This cover closes a coffee pot by its own weight, returns condensate to the pot, and lets air in during pouring. With the rim's top as datum, the mouth is 90.8 mm across and its rounded rim has a 1.2 mm radius centred 46.6 mm from the axis; the hinge pin lies 55 mm from the axis and 1.5 mm up; a hinge foot 15 mm wide seats on top from 36 to 47 mm out, where the surface should dip outward about 10° and stand 3 mm high at 40 mm out; and a knob needs a central flat 13.6 mm across. The foot brings in up to 310 N·mm when the open lid is pushed, nothing may reach beyond 49 mm from the axis, and the 50,000 made a year face steam and daily dishwashing.

I draw a shallow dome from 0.8 mm stainless steel 304, thick enough to take the hinge foot's weld and its moment. The 230 mm dome radius gives the 10° dip at the hinge and keeps the sheet from popping in and out. A flat centre, about 14.6 mm across, takes the knob.

The drawn wall is then folded under by roller and turned down as a skirt. The fold makes a smooth double edge at 48.5 mm radius and is what lies on the rim. The skirt leaves 0.5 mm of play in the mouth, tapers 12° so that it finds its way in, and hangs 3.4 mm below the rim, where condensate drips off. The fold keeps a 0.05 mm slit on the inside, which is a weak point for washing.

A 2 mm vent is drilled 27 mm from the centre on the hinge side. That side is uppermost in pouring, and the vent clears the hinge foot.

The model, in CadQuery:

```python
"""Lid."""

from math import asin, cos, degrees, radians, sin, sqrt
import cadquery as cq

WALL = 0.6  # sheet of body, spout and knob
SHUT = 0.05  # what springs open again where an edge is rolled shut
NECK_R = 46
BEAD_R = 1.2  # the rim is rolled over until its edge shuts on the shoulder
LID_R, DOME_R, DOME_FLAT_R, DOME_BLEND = 48.5, 230, 8, 40
LID_T = 0.8  # bears the leaf's foot at the stop
SKIRT_L, SKIRT_TAPER, SKIRT_PLAY = 3, 12, 0.5  # its edge is folded under and down into the mouth, where it drips
VENT_D, VENT_X = 2, 27
SEAT_R = DOME_R - SHUT - LID_T  # the underside of the lid's fold, which lies on the rim
DOME_CENTRE = (0, -BEAD_R - sqrt((SEAT_R - BEAD_R) ** 2 - (NECK_R - WALL + BEAD_R) ** 2))
LID_H = DOME_CENTRE[1] + sqrt(DOME_R ** 2 - DOME_FLAT_R ** 2) + LID_T


def polar(centre, length, angle):
    return (centre[0] + length * cos(radians(angle)), centre[1] + length * sin(radians(angle)))


def lid_line(distance):
    """The corners of the knob's flat seat, dome, fold and skirt, at a distance from the lid's inside."""
    edge_r = SHUT / 2
    slope = degrees(asin((LID_R - LID_T - edge_r) / (DOME_R - edge_r)))
    root = degrees(asin((NECK_R - WALL - SKIRT_PLAY + LID_T) / (SEAT_R - LID_T)))
    flat_h = LID_H - LID_T
    blend_x = sqrt((DOME_R - DOME_BLEND) ** 2 - (flat_h - DOME_BLEND - DOME_CENTRE[1]) ** 2)
    blend = degrees(asin(blend_x / (DOME_R - DOME_BLEND)))
    dome_r = DOME_R + distance
    fold_r = DOME_R - SHUT - distance
    turn_centre = polar(DOME_CENTRE, SEAT_R - LID_T, 90 - root)
    skirt = polar(turn_centre, 2 * LID_T - distance, 180 - SKIRT_TAPER)
    return [
        (0, flat_h + distance),
        (blend_x, flat_h + distance),
        polar(DOME_CENTRE, dome_r, 90 - blend),
        polar(DOME_CENTRE, dome_r, 90 - slope),
        polar(DOME_CENTRE, fold_r, 90 - slope),
        polar(DOME_CENTRE, fold_r, 90 - root),
        skirt,
        polar(skirt, SKIRT_L, -90 - SKIRT_TAPER),
    ]


inside, outside = lid_line(0), lid_line(LID_T)

# along the inside to the skirt's edge, and back along the outside
section = cq.Workplane("YZ").moveTo(*inside[0]).lineTo(*inside[1])
for point in inside[2:7]:
    section = section.tangentArcPoint(point, relative=False)
section = section.lineTo(*inside[7]).lineTo(*outside[7]).lineTo(*outside[6])
for point in outside[5:0:-1]:
    section = section.tangentArcPoint(point, relative=False)
section = section.lineTo(*outside[0]).close()

lid = (
    section.revolve(360, (0, 0, 0), (0, 1, 0))
    .copyWorkplane(cq.Workplane("XY"))
    .moveTo(VENT_X, 0)
    .circle(VENT_D / 2)
    .cutThruAll()
)

result = lid
```
